An induction coil in our crystal furnace needs its two top turns held apart from outside, at three places round it. The coil is copper tube, 14 mm outside, wound on a centreline radius of 113 mm with a pitch of 18 mm. Datum at each place: the centre of the top turn's tube, x outward, z up. The next turn lies at z −18.

The coil carries 1,600 A, with about 40 V between turns. The other turns draw the top one down with roughly 50 N, shared by the three places. The tubes rise along the helix, about 1.5°, and must not be strained. Surroundings are vacuum or argon, with radiant heat up to 400 °C. No metal is allowed in the coil's field. That makes 60 a year.

Heat, voltage and the coil's field rule out metal and plastic. At 60 a year a pressing tool isn't worthwhile, so I mill the post from machinable ceramic.

It is a block 15 x 16 x 34 mm with two round seats, 18 mm apart, open toward the coil. They are 14.6 mm across for a 14 mm tube. Over the post's 16 mm width the helix rises 16 x 18 / 710 = 0.4 mm, and the 0.6 mm of play takes that up.

Between the seats, 3.4 mm of ceramic remains at the thinnest place. It is only pressed, by about 17 N, which is very little. Behind the seats there are 7.7 mm of solid material.

The post has no hole, which would weaken it. Heat-proof twine round post and tubes can hold it. The lower seat is open below, so the post ends just under the second tube's centre.

The model, in build123d:

```python
"""Coil post."""

from build123d import *

RIGHT, BACK, UP = Vector(1, 0, 0), Vector(0, 1, 0), Vector(0, 0, 1)
ORIGIN = (0, 0, 0)


def about(middle, half):
    return middle - half, middle + half


COIL_TUBE = 14
COIL_PITCH = 18
STANDING = (Align.CENTER, Align.CENTER, Align.MIN)
CUT = Mode.SUBTRACT


def on(point, along=UP, across=None):
    """A place whose z points along, and whose x points across."""
    along = Vector(along).normalized()
    return Location(Plane(point, x_dir=across or (UP.cross(along) if abs(along.Z) < 0.999 else RIGHT), z_dir=along))


def block(xs, ys, zs, r=0.0, mode=Mode.ADD):
    """A box between the given limits, its upright edges rounded by r."""
    with BuildSketch(Plane.XY.offset(zs[0])) as plan:
        with Locations((sum(xs) / 2, sum(ys) / 2)):
            Rectangle(abs(xs[1] - xs[0]), abs(ys[1] - ys[0]))
        if r:
            fillet(plan.vertices(), r)
    extrude(plan.sketch, zs[1] - zs[0], dir=UP, mode=mode)


def boss(d, length, points=(ORIGIN,), along=UP, mode=Mode.ADD):
    with Locations(*[on(p, along) for p in points]):
        Cylinder(d / 2, length, align=STANDING, mode=mode)


def drill(d, depth, points=(ORIGIN,), along=UP):
    boss(d, depth, points, along, CUT)


with BuildPart() as post:
    block((0, 15), about(0, 8), (-COIL_PITCH - 2, 14))
    drill(COIL_TUBE + 0.6, 40, [(0, -20, k * COIL_PITCH) for k in (-1, 0)], BACK)

result = post.part
```
